This rotor whirls the water ring of a vacuum pump, and its cells draw in and compress the gas. The foundry's sand moulds fill no wall under 4 mm.

Millimetres, from the port plate's face:
- Runs 0.2 off it at 2,880 rpm, anticlockwise seen from there.
- Chamber: Ø172, 86 long, centred 11 above the shaft.
- Cells hold at least 0.8 litres of gas within radius 70.
- Shaft: Ø24 from 34 to its shoulder at 82; 8×7×40 key centred at 58; M10 screw and Ø34 washer, 17 high, at its end.
- A Ø40 shim, 0.8 thick, on the shoulder sets the gap.
- Water from a plate hole on the shaft's axis must reach the seal behind the shoulder.
- Load: 29 N m, 750 N sideways, 600 N toward the plate, 1 bar across a cell's wall.
- Comes off with a puller for descaling.
- Wet air and water to 80 °C; 3,000 a year.

The cells must hold 0.8 litres, so the blades have to be thin. Fifteen of 2.5 mm leave π × (70² − 33.5²) × 82, less 135,000 for the blades, or 838,000 mm³. Sand-cast blades of 4 mm would leave 757,000. Hub, blades and a 3 mm back shroud are therefore one lost-wax casting in stainless 304, which also resists rust.

With a full bar across it, a blade standing 50 mm off the hub sees 3 × 0.1 × 50² ÷ 2.5² = 120 MPa. At 2,880 rpm its own mass can bend it the same way, since it stands 26 mm off the axis: 7,900 × 0.0025 × 0.026 × 302² is 47,000 Pa, or 56 MPa more. Cast 304 yields near 200, and near 180 at 80 °C, so 176 holds with hardly any margin; the shroud's support isn't counted.

The shroud closes the cells at the back, so only the open face needs the 0.2 mm gap. At Ø146 the tips clear the chamber by 2 mm at the bottom.

A hub pocket, Ø52 and 33 mm deep, keeps the screw's head behind the plate. Two 6.8 mm holes lead water from it to the seal; their front ends are tapped M8 for the puller.

CAD program (CadQuery, mm):

```python
"""Impeller. x runs from its open face, 0.2 off the port plate's face, toward the seal."""

import cadquery as cq

LEAD_IN = 0.5
PITCH = {4: 0.7, 5: 0.8, 6: 1.0, 8: 1.25, 10: 1.5}
IMPELLER_KEY = (8, 7, 40, 4)
IMPELLER_D, IMPELLER_W, SHROUD_T, HUB_R, HUB_BACK_R = 146, 85, 3, 32, 35
BLADES, BLADE_T, BLADE_OFFSET, FIRST_BLADE = 15, 2.5, 26, 10
HUB_POCKET_R, HUB_POCKET_L, HUB_RECESS = 26, 33, 4
FLUSH_R, PULLER_D, PULLER_TAP_L = 21, 8, 14                       # two holes flush the seal, and are tapped for a puller
HUB_BORE = 24


def tap_drill(d):
    return round(d - PITCH[d], 1)


IMPELLER_BACK = IMPELLER_W - HUB_RECESS
KEYWAY_TOP = HUB_BORE / 2 - IMPELLER_KEY[3] + IMPELLER_KEY[1] + 0.3


def impeller_body():
    """Straight blades that lean forward, on a conical hub with a back shroud."""
    r, shroud = IMPELLER_D / 2, IMPELLER_W - SHROUD_T
    hub = (
        cq.Workplane("XY")
        .polyline([(0, 0), (IMPELLER_W, 0), (IMPELLER_W, r), (shroud, r), (shroud, HUB_BACK_R), (0, HUB_R)])
        .close()
        .revolve(360, (0, 0, 0), (1, 0, 0))
        .edges(cq.selectors.RadiusNthSelector(1))
        .fillet(4)
    )

    blade = cq.Workplane("YZ").center(BLADE_OFFSET, -r / 2).rect(BLADE_T, r).extrude(IMPELLER_W)
    blades = cq.Workplane("YZ")
    for i in range(BLADES):
        turned = blade.rotate((0, 0, 0), (1, 0, 0), FIRST_BLADE + i * 360 / BLADES)
        blades = turned if i == 0 else blades.union(turned)
    blades = blades.intersect(cq.Workplane("YZ").circle(r).extrude(IMPELLER_W))

    # Round the blade roots, along the hub and along the shroud
    return (
        hub.union(blades)
        .edges()
        .filter(
            lambda e: e.geomType() not in ("LINE", "CIRCLE")
            or (e.geomType() == "LINE" and abs(e.Center().x - shroud) < 1e-3)
        )
        .fillet(1)
    )


# Pocket, bore with its lead-in, and recess in the back
hub_bore = (
    cq.Workplane("XY")
    .polyline([
        (0, 0),
        (IMPELLER_W, 0),
        (IMPELLER_W, HUB_POCKET_R),
        (IMPELLER_BACK, HUB_POCKET_R),
        (IMPELLER_BACK, HUB_BORE / 2 + LEAD_IN),
        (IMPELLER_BACK - LEAD_IN, HUB_BORE / 2),
        (HUB_POCKET_L, HUB_BORE / 2),
        (HUB_POCKET_L, HUB_POCKET_R),
        (0, HUB_POCKET_R),
    ])
    .close()
    .revolve(360, (0, 0, 0), (1, 0, 0))
    .edges(cq.selectors.RadiusNthSelector(-1))
    .filter(lambda e: 1 < e.Center().x < IMPELLER_W - 1)
    .fillet(1)
)

# Keyway to DIN 6885, and two holes that lead fresh water to the seal and take a puller's screws
keyway = cq.Workplane("YZ").rect(IMPELLER_KEY[0], KEYWAY_TOP, centered=(True, False)).extrude(IMPELLER_W)
flush_points = [(-FLUSH_R, 0), (FLUSH_R, 0)]
flush_holes = cq.Workplane("YZ").pushPoints(flush_points).circle(tap_drill(PULLER_D) / 2).extrude(IMPELLER_W)
puller_holes = (
    cq.Workplane("YZ", origin=(HUB_POCKET_L, 0, 0))
    .pushPoints(flush_points)
    .circle(PULLER_D / 2)
    .extrude(PULLER_TAP_L)
)

result = impeller_body().cut(hub_bore).cut(keyway).cut(flush_holes).cut(puller_holes)
```
